This part carries a disk into a server bay, locks there, and comes out with one hand. Lengths run forward from the drive's connector end, heights from the part's underside, widths from its centre.

- Drive: 101.6 mm wide, 147 long, 0.8 kg; its underside needs air.
- Four rubber grommets, for 7 mm holes in a 1.8 mm wall: 53.1 out, 8.45 up, at 28.5 and 130.1.
- Two cover strips, 12.4 high: from 3 to 145.9, backs 55.5 out; a post at 68.5 reaches in to 54.1.
- Bay: 116.4 wide; guides 17.6 high, ending at 129.5. Catch slot in the left side from 140.5 to 159.5, 16 to 24 up.
- Flat-head screws from below, into SFF-8301 or SFF-8201 drives. The small drive shares the large one's right side and connector end.

Loads: 40 N pull, 30 N thumb. Limits: 185 long, 36 high, 60 °C, UL 94 V-0. 200,000 a year.

The catch settles most of the shape. At 200,000 a year I want it in the same piece, so the tray is injection moulded in PC-ABS V0, with a slide for each wall.

The catch is an arm 2.6 mm thick and 7.2 mm high. It grows from a post on the left wall, 15 mm behind the front plate, which puts the barb 26 mm from the root. Drawing the barb in by 2.55 mm strains the root by about 1.3%. The barb bites 2 mm, so it clears the slot by 0.55 mm when centred. The plate's end then stops the arm; without that, a 30 N thumb would put about 120 MPa in the root.

The walls leave the bay 0.4 mm on each side, and thin arches take up the guides' height. A 9.7 mm high rim takes the fingers. The 1.6 mm floor has nine windows, and countersinks for flush screw heads.

The model, in FreeCAD:

```python
"""Tray. y = 0 is the back of the front plate; the drive's connector end is at y = 148.5."""

import FreeCAD as App
import Part
from FreeCAD import Vector
from math import cos, radians, tan

DRAFT = 0.6
SLOPE = tan(radians(DRAFT))
FLOOR, INSIDE_R = 1.6, 0.5
BAY_W, BAY_H, BAY_PLAY, BITE = 116.4, 17.6, 0.4, 2  # the play on each side, and the barb's overlap with the tray centred
DRIVE_W, DRIVE_END = 101.6, 148.5
PIN_YS = [DRIVE_END - 28.5 - step for step in (101.6, 0)]
SWAY = 0.5  # air under the drive, which hangs in the grommets
PIN_Z = FLOOR + SWAY + 6.35
LARGE_HOLES = [(side * 95.25 / 2, DRIVE_END - 41.28 - step) for side in (-1, 1) for step in (0, 44.45, 76.2)]
LARGE_SEAT = (4, 7.2, 100)  # hole, countersink and angle for a 6-32 flat head
SMALL_X, SMALL_Y, SMALL_PITCH = DRIVE_W / 2 - 4.07, DRIVE_END - 14, (61.72, 76.6)
SMALL_HOLES = [(SMALL_X - i * SMALL_PITCH[0], SMALL_Y - j * SMALL_PITCH[1]) for i, j in ((0, 0), (1, 0), (1, 1))]
SMALL_SEAT = (3.4, 5.6, 90)  # for an M3 flat head
FLOOR_END, EAR_END, EAR_XS = 139.5, 146, (43, 47.5)
WINDOW_Y, WINDOW_R, WINDOW_IN, WINDOW_OUT = 58, 3.5, 5, 40.5
LARGE_WINDOW = [(WINDOW_IN, 30), (17.5, 18), (28, 18), (WINDOW_OUT, 30), (WINDOW_OUT, 54), (WINDOW_IN, 54)]
SIDE_WINDOW = [(27, -7.5), (WINDOW_OUT, -16), (WINDOW_OUT, 16), (27, 7.5)]
HEXAGON = [(0, -21), (10.5, -14), (10.5, 14), (0, 21), (-10.5, 14), (-10.5, -14)]
SLOT_Y, SLOT_W, SLOT_XS = 67, 12, [(-WINDOW_OUT, -21), (-9, WINDOW_OUT)]
MARK_D, MARK_DEEP, EJECTOR_MARKS = 8, 0.1, [(-19, 64), (19, 64), (0, 87), (0, 26)]
WALL_IN, WEB, WALL_OUT, WALL_H, WALL_END = 52.2, 1.8, BAY_W / 2 - BAY_PLAY, 16.8, 148.5
WEB_OUT, WALL_MID = WALL_IN + WEB, (WALL_IN + WALL_OUT) / 2
FLANGE, FOOT_L = 1, 9
CHANNEL_H = 10.6
NOSE_Y, NOSE_SLOPE, NOSE_LEAD, RUN_OUT = 131, 0.23, (2, 4), 1.2
RAMP = [(19, WALL_H), (6, 18.4), (0, 23.5)]
ARCH_YS, ARCH_L, ARCH_T, ARCH_SQUEEZE, STEP_H = (41, 99), 24, 0.9, 0.15, 0.5
ARCH_RISE = BAY_H + ARCH_SQUEEZE - WALL_H
POCKETS = [(20, 28), (54, 60.5), (61.5, 78), (79, 86), (112, 120), (121, NOSE_Y)]
POCKET_Z, ROOF_Z = PIN_Z + CHANNEL_H / 2 + FLANGE, WALL_H - FLANGE
PAD_L, PAD_X, PAD_H, PAD_LEAD = 13, 51.4, 14.2, (1, 1.5)
DIMPLE_D, DIMPLE_DEEP, FLANGE_MARK_D, FLANGE_MARK_YS = 1.6, 0.5, 3.4, (13, 60)
HALF_W, FRONT_H, PLATE, BEVEL_H, BEVEL_T, CORNER_R = 57.5, 32, 2.8, 4.5, 1, 1
LEDGE_Y, LEDGE_H, LEDGE_T, LEDGE_R, RIM, RIM_R, COVE_R = -17.7, 9.7, 2.4, 5, 3.4, 0.8, 6.4
LEDGE_LEFT, BLOCK_X, BLOCK_Y = -40, -48, -7.8
COVE_CORE = [(-1.8, 0), (-1.9, 2.9), (-2.8, 2.9), (-5.6, 0)]  # keeps the wall even under the cove
BLOCK_CORE, BLOCK_WALL = (7, 4), 2
WELL_Y, WELL_D, WELL_DEEP, STUB_D, STUB_H = -13, 7.5, 0.5, 4.5, 0.45  # the sprue's stub lies sunk in the ledge's underside
LATCH_Z, LATCH_TOP, LATCH_R, ARM_OUT, ARM_T, TAB_T = 16.4, 23.6, 0.7, -57.6, 2.6, 2.2
ARM_IN = ARM_OUT + ARM_T
ROOT_Y, ROOT_R, RELIEF_Y, RELIEF_H = 15, 2.5, 15.2, 1.7  # the arm is blended into a post, over a slot with a round end
ROOT_BACK, ROOT_BLEND = [RAMP[0], (14, LATCH_TOP)], 3  # the post's sloping back, blended into the flange
BARB_X, BARB_Y, BARB_LAND, BARB_R, BARB_ANGLE = -BAY_W / 2 - BITE, -11, 0.6, 0.3, 8  # the long ramp also thickens the arm where it bears on its stop
BARB_HOLLOW = (ARM_IN - 1, -8)  # the inner face follows the barb's ramp
CRANK_X, CRANK_Y, TAB_X, TAB_Y, TAB_END = -55, -13.5, -51.5, -18.8, -46
STOP_GAP = 1.65  # the plate's left end stops the arm; it stays cut back above it, so that the core can draw
STOP_X = ARM_IN + STOP_GAP
GROMMET_HOLE = 7
STRIP_START, STRIP_END, STRIP_H, STRIP_T, STRIP_PLAY = 2.6, 145.5, 12.4, 2, 0.4
SEAT_X = HALF_W - STRIP_T - STRIP_PLAY
OUTSIDE = App.Placement(Vector(WALL_OUT, 0, 0), App.Rotation(Vector(1, 1, 1), 120))  # x runs along y, and y along z


def prism(points, along):
    return Part.Face(Part.makePolygon([*points, points[0]])).extrude(along)


def drafted(corners, low, high, neutral=0, slope=SLOPE):
    """A solid from low to high, true to size at the neutral height, whose sides lean in by slope above it.

    The corners (x, y, radius) run counterclockwise.
    """
    points = [Vector(x, y, 0) for x, y, _ in corners]
    sides = [(b - a).normalize() for a, b in zip(points, points[1:] + points[:1])]
    wires = []
    for z in (low, high):
        inset, bends = slope * (z - neutral), []
        for (x, y, r), a, b in zip(corners, sides[-1:] + sides[:-1], sides):
            turn, half = a.cross(b).z, a.getAngle(b) / 2
            corner = Vector(x, y, z) + (b - a) * (inset / turn)
            if r:
                r = r - inset if turn > 0 else r + inset
                middle = corner + (b - a).normalize() * (r * (1 / cos(half) - 1))
                bends.append((corner - a * (r * tan(half)), middle, corner + b * (r * tan(half))))
            else:
                bends.append((corner, None, corner))
        edges = []
        for (start, middle, end), following in zip(bends, bends[1:] + bends[:1]):
            if middle is not None:
                edges.append(Part.Arc(start, middle, end).toShape())
            edges.append(Part.LineSegment(end, following[0]).toShape())
        wires.append(Part.Wire(edges))
    return Part.makeLoft(wires, True, True)


def arch(middle, length, level, rise, under, slope=0):
    """A bar across the wall whose top bows up from level, and which reaches down by under."""
    radius, height = length**2 / (8 * rise) + rise / 2, under + 2 * rise
    y0, y1, z0 = middle - length / 2, middle + length / 2, level - under
    bar = recess([(y0, z0), (y1, z0), (y1, z0 + height), (y0, z0 + height)], PAD_X, slope)
    centre, depth, inward = Vector(WALL_OUT, middle, level + rise - radius), WALL_OUT - PAD_X, Vector(-1, 0, 0)
    if slope:
        disc = Part.makeCone(radius, radius - depth * slope, depth, centre, inward)
    else:
        disc = Part.makeCylinder(radius, depth, centre, inward)
    return bar.common(disc)


def nosed(start, end, height, level=0):
    """Corners of a band about level that narrows with the wall's nose."""
    tip = height / 2 - (end - NOSE_Y) * NOSE_SLOPE
    upper = [(end, tip), (NOSE_Y, height / 2), (start, height / 2)]
    return [(y, level - z) for y, z in reversed(upper)] + [(y, level + z) for y, z in upper]


def recess(points, x, slope=SLOPE):
    """What is cored out of a wall from its outer side, in to x."""
    core = drafted([(y, z, 0) for y, z in points], x - WALL_OUT, 0, slope=-slope)
    core.Placement = OUTSIDE
    return core


def wall_blank(rise=((0, WALL_H),)):
    """A wall on the right side, before it is hollowed; rise is its top edge toward the front."""
    nose = (WALL_END - 0.3, WALL_H - (WALL_END - NOSE_Y) * NOSE_SLOPE)
    outline = [(-1, 0), (WALL_END, 0), nose, (NOSE_Y, WALL_H), *rise, (-1, rise[-1][1])]
    part = prism([Vector(PAD_X, y, z) for y, z in outline], Vector(WALL_OUT - PAD_X, 0, 0))
    for y in ARCH_YS:
        part = part.fuse(arch(y, ARCH_L, WALL_H, ARCH_RISE, FLANGE))
    # The front arch starts with a step
    step = Part.makeBox(
        WALL_OUT - PAD_X,
        ARCH_L / 3,
        2 * STEP_H,
        Vector(PAD_X, ARCH_YS[0] - ARCH_L / 2 - FLANGE, WALL_H - STEP_H),
    )
    low, high = [(WALL_IN + (z - PIN_Z) * SLOPE, z) for z in (-1, FRONT_H)]
    inside = prism(
        [Vector(x, -10, z) for x, z in ((PAD_X - 1, -1), low, high, (PAD_X - 1, FRONT_H))],
        Vector(0, WALL_END + 20, 0),
    )
    part = part.fuse(step).cut(inside)
    # The guide leads in at the nose, and runs out into the plate
    deep, long = NOSE_LEAD
    up = Vector(0, nose[0] - WALL_END, nose[1]).normalize()
    along = up.cross(Vector(1, 0, 0))
    corner = Vector(WALL_OUT, WALL_END, 0) - up * FRONT_H
    lead = prism(
        [
            corner + Vector(x, 0, 0) + along * y
            for x, y in ((-1.5 * deep, 0.5 * long), (0.5 * deep, -1.5 * long), (0.5 * deep, 0.5 * long))
        ],
        up * (2 * FRONT_H),
    )
    run_out = prism(
        [
            Vector(WALL_OUT - 2 * RUN_OUT, -1 - RUN_OUT, -1),
            Vector(WALL_OUT + RUN_OUT, -1 - RUN_OUT, -1),
            Vector(WALL_OUT + RUN_OUT, -1 + 2 * RUN_OUT, -1),
        ],
        Vector(0, 0, FRONT_H),
    )
    return part.cut(run_out).cut(lead).removeSplitter()


def wall(blank):
    # Seat for the strip, open below except at the foot
    seat = nosed(STRIP_START - STRIP_PLAY, STRIP_END + 2 * STRIP_PLAY, STRIP_H + 2 * STRIP_PLAY, PIN_Z)
    opening = [(FOOT_L - 3, -1), (WALL_END + 1, -1), (WALL_END + 1, PIN_Z / 2 + 1), (FOOT_L + 6, PIN_Z / 2 + 1)]
    part = blank.cut(recess(seat, SEAT_X)).cut(recess(opening, SEAT_X))
    # Channel, and pockets under the top flange
    part = part.cut(recess(nosed(-2, STRIP_END - FLANGE, CHANNEL_H, PIN_Z), WEB_OUT))
    for a, b in POCKETS:
        part = part.cut(recess([(a, POCKET_Z), (b, POCKET_Z), (b, ROOF_Z), (a, ROOF_Z)], WEB_OUT))
    # Slots that free the arches, and holes for the grommets
    for y in ARCH_YS:
        part = part.cut(arch(y, ARCH_L, WALL_H - ARCH_T, ARCH_RISE, WALL_H - ARCH_T - POCKET_Z, SLOPE))
    for y in PIN_YS:
        part = part.cut(Part.makeCylinder(GROMMET_HOLE / 2, WALL_OUT + 1, Vector(0, y, PIN_Z), Vector(1, 0, 0)))
    for pad in pads():
        part = part.fuse(pad)
    return part


def pads():
    """They guide the drive down between the grommets."""
    across, down = PAD_LEAD
    inset = PAD_H * SLOPE
    edge = PAD_X + inset
    lead = prism(
        [
            Vector(edge + across, 0, PAD_H),
            Vector(edge - down * SLOPE, 0, PAD_H - down),
            Vector(PAD_X - 1, 0, PAD_H),
        ],
        Vector(0, WALL_END, 0),
    )
    bar = prism(
        [
            Vector(PAD_X, 0, 0),
            Vector(PAD_X + WEB, 0, 0),
            Vector(PAD_X + WEB - inset, 0, PAD_H),
            Vector(edge, 0, PAD_H),
        ],
        Vector(0, WALL_END, 0),
    ).cut(lead)
    parts = []
    for y in ARCH_YS:
        y0, y1 = y - PAD_L / 2, y + PAD_L / 2
        length = prism(
            [Vector(0, y0, 0), Vector(0, y1, 0), Vector(0, y1 - inset, PAD_H), Vector(0, y0 + inset, PAD_H)],
            Vector(WALL_OUT, 0, 0),
        )
        parts.append(bar.common(length))
    return parts


def right_wall():
    """Its flange ramps up to the front plate, over two more pockets."""
    (y0, z0), (y1, z1), (y2, z2) = RAMP
    a, b = y1 + FLANGE / 2, y1 - FLANGE / 2
    rear = [(a, POCKET_Z), (y0 - 2, POCKET_Z), (y0 - 2, z0 - FLANGE), (a, z1 - 1.2 * FLANGE)]
    fore = [(-2, POCKET_Z), (b, POCKET_Z), (b, z1 - FLANGE), (y2 - FLANGE / 2, z2 - FLANGE), (-2, z2 - FLANGE)]
    part = wall(wall_blank(RAMP)).cut(recess(rear, WEB_OUT)).cut(recess(fore, WEB_OUT))
    for mark in flange_marks():
        part = part.cut(mark)
    return part


def flange_marks():
    """On the right wall's top: a dimple above the front grommet, and the ejectors' marks."""
    (y0, z0), (y1, z1), _ = RAMP
    marks = []
    for y, d, deep in ((PIN_YS[0], DIMPLE_D, DIMPLE_DEEP), *((y, FLANGE_MARK_D, MARK_DEEP) for y in FLANGE_MARK_YS)):
        slope = (z1 - z0) / (y0 - y1) if y < y0 else 0
        normal = Vector(0, slope, 1).normalize()
        top = Vector(WALL_MID, y, z0 + (y0 - y) * slope)
        marks.append(Part.makeCylinder(d / 2, 2 * deep, top - normal * deep, normal))
    return marks


def latch():
    """The arm and its post, before they are undercut; the post is flush with the wall's inner face."""
    inner, land_y, bend = -WALL_IN - (LATCH_Z - PIN_Z) * SLOPE, BARB_Y + BARB_LAND, 0.6 * TAB_T
    end, bottom = ROOT_BACK[0][0] + ROOT_BLEND, LATCH_Z - RELIEF_H / 2
    plan = [
        (inner, ROOT_Y, 0),
        (inner, end, 0),
        (ARM_OUT, end, 0),
        (ARM_OUT, land_y + (ARM_OUT - BARB_X) / tan(radians(BARB_ANGLE)), 0),
        (BARB_X, land_y, 0),
        (BARB_X, BARB_Y, 0),
        (ARM_OUT, BARB_Y, BARB_R),
        (ARM_OUT, CRANK_Y, LATCH_R),
        (CRANK_X, CRANK_Y, LATCH_R),
        (TAB_X, TAB_Y, LATCH_R),
        (TAB_END, TAB_Y, LATCH_R),
        (TAB_END, TAB_Y + TAB_T, LATCH_R),
        (TAB_X + bend, TAB_Y + TAB_T, LATCH_R),
        (CRANK_X + bend, CRANK_Y + TAB_T, LATCH_R),
        (ARM_IN, CRANK_Y + TAB_T, LATCH_R),
        (*BARB_HOLLOW, 0),
        (ARM_IN, -PLATE, 0),
        (ARM_IN, ROOT_Y, ROOT_R),
    ]
    back = prism(
        [Vector(0, y, z) for y, z in (*ROOT_BACK, (end + 1, LATCH_TOP), (end + 1, WALL_H))],
        Vector(-WALL_OUT, 0, 0),
    )
    foot = Vector(-WALL_OUT / 2, *ROOT_BACK[0])
    back = back.makeFillet(ROOT_BLEND, [min(back.Edges, key=lambda e: (e.CenterOfMass - foot).Length)])
    return drafted(plan, bottom, LATCH_TOP, neutral=LATCH_Z).cut(back)


def relief():
    """The room under the latch's arm, with a round end at its root."""
    start, end = BARB_X - 1, TAB_END + 1
    y0, y1, z = 2 * TAB_Y, RELIEF_Y - RELIEF_H / 2, LATCH_Z - RELIEF_H / 2
    wires = []
    for x in (start, end):
        r = RELIEF_H / 2 - (x - start) * SLOPE
        a, b, c, d = Vector(x, y0, z - r), Vector(x, y1, z - r), Vector(x, y1, z + r), Vector(x, y0, z + r)
        sides = [
            Part.LineSegment(a, b),
            Part.Arc(b, Vector(x, y1 + r, z), c),
            Part.LineSegment(c, d),
            Part.LineSegment(d, a),
        ]
        wires.append(Part.Wire([side.toShape() for side in sides]))
    return Part.makeLoft(wires, True, True)


def left_wall():
    """The latch's arm takes the place of its top flange at the front."""
    room = Part.makeBox(
        FRONT_H,
        FRONT_H,
        FRONT_H,
        Vector(WALL_OUT - FRONT_H / 2, ROOT_Y + ROOT_R - FRONT_H, LATCH_Z - RELIEF_H / 2),
    )
    blank = wall_blank().cut(room).fuse(latch().mirror(Vector(0, 0, 0), Vector(1, 0, 0)))
    # Under the root the strip's seat rises to the middle of the round end, and leaves no feather edge
    y1, z1 = POCKETS[0][0] + FLANGE, LATCH_Z - RELIEF_H / 2
    y0, z0 = y1 - ROOT_Y, z1 - RELIEF_H
    rise = recess([(y0, z0), (y1, z0), (y1, z1), (y0, z1)], SEAT_X)
    return wall(blank).cut(rise).mirror(Vector(0, 0, 0), Vector(1, 0, 0)).cut(relief())


def windows():
    """Their outlines, about the middle of the hexagon."""
    right = [LARGE_WINDOW, [(x, -y) for x, y in reversed(LARGE_WINDOW)], SIDE_WINDOW]
    left = [[(-x, y) for x, y in reversed(points)] for points in right]
    y0, y1 = SLOT_Y - SLOT_W / 2, SLOT_Y + SLOT_W / 2
    slots = [[(a, y0), (b, y0), (b, y1), (a, y1)] for a, b in SLOT_XS]
    return [*right, *left, HEXAGON, *slots]


def floor():
    half = [(WALL_IN + 1, -1), (WALL_IN + 1, EAR_END), (EAR_XS[1], EAR_END), (EAR_XS[0], FLOOR_END)]
    outline = half + [(-x, y) for x, y in reversed(half)]
    part = drafted([(x, y, 0) for x, y in outline], 0, FLOOR)
    for points in windows():
        part = part.cut(drafted([(x, y + WINDOW_Y, WINDOW_R) for x, y in points], 0, FLOOR, slope=-SLOPE))
    for holes, (d, sink, angle) in ((LARGE_HOLES, LARGE_SEAT), (SMALL_HOLES, SMALL_SEAT)):
        for x, y in holes:
            part = part.cut(Part.makeCylinder(d / 2, 2 * FLOOR, Vector(x, y, 0)))
            part = part.cut(Part.makeCone(sink / 2, 0, sink / 2 / tan(radians(angle / 2)), Vector(x, y, 0)))
    for x, y in EJECTOR_MARKS:
        part = part.cut(Part.makeCylinder(MARK_D / 2, FLOOR, Vector(x, y, FLOOR - MARK_DEEP)))
    return part


def front_cores():
    """What is cored out of the front from below."""
    cove = prism([Vector(BLOCK_X + 1, y, z) for y, z in COVE_CORE], Vector(HALF_W - BLOCK_X - RIM, 0, 0))
    x0, y0 = BLOCK_WALL - HALF_W, (BLOCK_Y - BLOCK_CORE[1]) / 2
    x1, y1 = x0 + BLOCK_CORE[0], y0 + BLOCK_CORE[1]
    block = drafted(
        [(x0, y0, RIM_R), (x1, y0, RIM_R), (x1, y1, RIM_R), (x0, y1, RIM_R)],
        0,
        LEDGE_H - BLOCK_WALL,
        slope=tan(radians(1)),
    )
    well = Part.makeCone(WELL_D / 2, WELL_D / 2 - WELL_DEEP * tan(radians(30)), WELL_DEEP, Vector(0, WELL_Y, 0))
    return [cove, block, well]


def front():
    lean, back = (BLOCK_X - LEDGE_LEFT) / (BLOCK_Y - LEDGE_Y), -PLATE / 2
    plan = [
        (HALF_W, 0, 0),
        (-HALF_W, 0, 0),
        (-HALF_W, BLOCK_Y, 1.5 * RIM_R),
        (BLOCK_X, BLOCK_Y, 1.5 * RIM_R),
        (LEDGE_LEFT, LEDGE_Y, LEDGE_R),
        (HALF_W, LEDGE_Y, LEDGE_R),
    ]
    # Finger pocket, with a rounded rim
    x, y = LEDGE_LEFT + RIM / 2, LEDGE_Y + RIM
    pocket = [
        (x, y, LEDGE_R / 2),
        (HALF_W - RIM, y, LEDGE_R / 2),
        (HALF_W - RIM, back, 0),
        (x + lean * (back - y), back, 0),
    ]
    ledge = drafted(plan, 0, LEDGE_H).cut(drafted(pocket, LEDGE_T, LEDGE_H, neutral=LEDGE_H, slope=-SLOPE))
    rims = [e for e in ledge.Edges if e.CenterOfMass.z > LEDGE_H - 0.01 and e.CenterOfMass.y < -PLATE]
    ledge = ledge.makeFillet(RIM_R, rims)
    # Plate, bevelled at the top; its face sweeps down into the pocket
    edge = FRONT_H * SLOPE - PLATE
    bevel = prism(
        [
            Vector(-HALF_W, edge + BEVEL_T, FRONT_H),
            Vector(-HALF_W, edge - BEVEL_H * SLOPE, FRONT_H - BEVEL_H),
            Vector(-HALF_W, edge - BEVEL_T, FRONT_H),
        ],
        Vector(2 * HALF_W, 0, 0),
    )
    plate = drafted(
        [(-HALF_W, -PLATE, 0), (HALF_W, -PLATE, 0), (HALF_W, 0, 0), (-HALF_W, 0, 0)],
        0,
        FRONT_H,
    ).cut(bevel)
    # Room for the latch's arm
    sill = POCKET_Z - FLANGE / 2
    room = prism(
        [
            Vector(STOP_X, 0, sill),
            Vector(STOP_X + FRONT_H * SLOPE, 0, sill + FRONT_H),
            Vector(-WALL_OUT, 0, sill + FRONT_H),
            Vector(-WALL_OUT, 0, sill),
        ],
        Vector(0, -PLATE, 0),
    )
    part = ledge.fuse(plate).cut(room).removeSplitter()
    corners = [e for e in part.Edges if e.CenterOfMass.z > FRONT_H - 0.01 and e.BoundBox.XLength < 0.01]
    part = part.makeFillet(CORNER_R, corners)
    foot = [e for e in part.Edges if abs(e.CenterOfMass.z - LEDGE_T) < 0.01 and -PLATE - 0.1 < e.CenterOfMass.y < 0]
    part = part.makeFillet(COVE_R, foot)
    for core in front_cores():
        part = part.cut(core)
    stub = Part.makeCylinder(STUB_D / 2, STUB_H, Vector(0, WELL_Y, WELL_DEEP - STUB_H))
    return part.fuse(stub)


tray = floor().fuse(front()).fuse(right_wall()).fuse(left_wall()).removeSplitter()
level = [f for f in tray.Faces if abs(f.CenterOfMass.z - FLOOR) < 0.01]
rim = max(level, key=lambda f: f.Area).OuterWire

result = tray.makeFillet(INSIDE_R, [e for e in rim.Edges if e.CenterOfMass.y < FLOOR_END - 1])
Part.show(result)
```
